An earthed aluminium guard panel stands in front of a 240 V contactor. Please design the insulation for the panel's rear face. Take the middle of the contactor as datum, x across and y up. Its arc vents lie within x ±25 and y ±26, 9 mm behind the panel, and blow hot gas at it. Two live cable lugs, 22 mm square, are centred at x ±16, y -49.5; their screws end 12 mm behind the panel and could touch it if somebody pushes it in. A steel clip in the middle leaves 2 mm behind the panel. The panel is flat for 77 mm to the right, and a window begins 131 mm up. The insulation must withstand 6 kV and must not feed a flame. One per product, 3,000 a year.

The live lugs reach x ±27 and y -60.5, and the vents lie inside that. A sheet of 120 x 160 mm, centred on the contactor, overlaps the lugs by 33 mm at each side and by 19.5 mm below, so a panel that bows inward still meets them with insulation. It stays clear of the panel's bend and of the window.

The clip allows about 2 mm of thickness. I take 0.5 mm flame-retardant polycarbonate film: even at a cautious 15 kV/mm it holds 7.5 kV. It is self-adhesive, so the panel needs no holes. The corners are rounded to 5 mm, so that there is no sharp point to start peeling. A steel-rule die cuts it.

The part in OpenSCAD (millimetres):

```openscad
// Guard liner. Insulates the guard from the arc vents, and from the lugs' screws if it is pushed in

$fn = 96;

liner_w = 120;
liner_h = 160;
liner_r = 5;
liner_t = 0.5;

module rounded_rect(w, h, r) {
    offset(r = r)
        square([w - 2 * r, h - 2 * r], center = true);
}

linear_extrude(height = liner_t)
    rounded_rect(liner_w, liner_h, liner_r);
```
